Someone lifts a full spray tank out of a drone by two handles, one on each side. Datum: heights above the ground, x forward.
- The tank is HDPE, with a 3 mm wall. Its top dips to a saddle at z = 184. Behind, a flank rises from (x -15, z 184) to (x -31, z 228), flat between z = 191 and 220. In front, a deck at z = 214 is flat from x = 63.
- The flat strip along the tank's side is 25 mm wide.
- A hold-down bar, x ±16.5, slides out sideways through the saddle and reaches up to z = 204 on its way.
- Fingers must fit beneath when the bar is out.
- Load: the full tank weighs about 8 kg. Allow 120 N on one handle for a jerk.
- No leak may start at the joint. Sun and pond chemicals; 80 a year.

Screws would pierce the tank, so the handle is welded on, and must then be HDPE too. Milled from 15 mm plate, it sits inside the 25 mm flat strip with room for the weld.

It bridges the saddle, from the flank behind to the deck in front. The rear foot is cut to the flank's slope between z = 205 and 220; the front foot lies on the deck up to x = 75. Both stay on flat wall.

The underside is level with the deck at z = 214. That leaves 30 mm over the saddle for fingers, and 10 mm over most of the bar as it slides out. Behind x = -10 the underside slopes down to the rear foot, so the bar's rear edge passes with 5 mm to spare.

The grip is 17 mm deep. With 120 N in the middle of a span of about 90 mm, it bends with 2.7 N m over 705 mm³, with its lower edges rounded: under 4 MPa, against a yield of about 25. The upper corners are rounded in the side view. The fingers pull on the lower two of the long edges, and square ones would cut into them: these are rounded by 2 mm between the feet. The rounding takes only the lower corners off the rear foot, and ends at x = 63, so that the front foot keeps its full 15 mm of width for the weld.

CAD program (build123d, mm):

```python
"""Tank handle, drawn lying flat: x is forward, y is the height above the ground, and z runs through its thickness."""

from build123d import *

HANGER_D = 16
HANGER_Z = 34
TRAY_TOP = HANGER_Z - HANGER_D / 2
PAD = 3
SUMP_Z = TRAY_TOP + PAD
TANK_FLOOR = HANGER_Z + HANGER_D / 2 + 3
TANK_BACK, TANK_FRONT, TANK_DECK, TANK_SADDLE, TANK_HUMP = -155, 191, 214, 184, 228
TANK_SIDE = [(TANK_BACK, TANK_FLOOR, 16), (112, TANK_FLOOR, 10), (124, SUMP_Z, 12), (TANK_FRONT, SUMP_Z, 26), (TANK_FRONT, TANK_DECK, 11), (56, TANK_DECK, 14), (33, TANK_SADDLE, 10),
             (-15, TANK_SADDLE, 10), (-31, TANK_HUMP, 12), (-74, TANK_HUMP, 12), (-82, TANK_SADDLE, 10), (TANK_BACK, TANK_SADDLE, 38)]  # x, z, corner radius
HANDLE_T = 15
FOOT_X = 63  # the deck is flat from here
EDGE_R = 2  # where the fingers pull


def outline(points):
    """A sketch through corners (x, y) or (x, y, radius)."""
    with BuildSketch() as sketch:
        plain = [p[:2] for p in points]
        turning = sum(a[0] * b[1] - a[1] * b[0] for a, b in zip(plain, plain[1:] + plain[:1]))
        Polygon(*(plain if turning > 0 else plain[::-1]), align=None)
        for x, y, r in (p for p in points if len(p) > 2):
            fillet(sketch.vertices().sort_by_distance((x, y, 0))[0], r)
    return sketch.sketch


def handle_side():
    (x0, z0, _), (x1, z1, _) = TANK_SIDE[7:9]
    slope = lambda z: (x0 + (x1 - x0) * (z - z0) / (z1 - z0), z)
    return outline([slope(205), (-10, TANK_DECK, 8), (75, TANK_DECK), (75, 231, 8), (slope(220)[0], 231, 4), slope(220)])


with BuildPart() as handle:
    extrude(handle_side(), HANDLE_T)
    fillet(handle.edges().filter_by(Axis.X).group_by(Axis.Y)[0], EDGE_R)  # runs on along the slope to the rear foot
    with Locations((FOOT_X, TANK_DECK, 0)):  # the front foot stays square, for the weld
        Box(75 - FOOT_X, 2 * EDGE_R, HANDLE_T, align=(Align.MIN, Align.MIN, Align.MIN))

result = handle.part
```
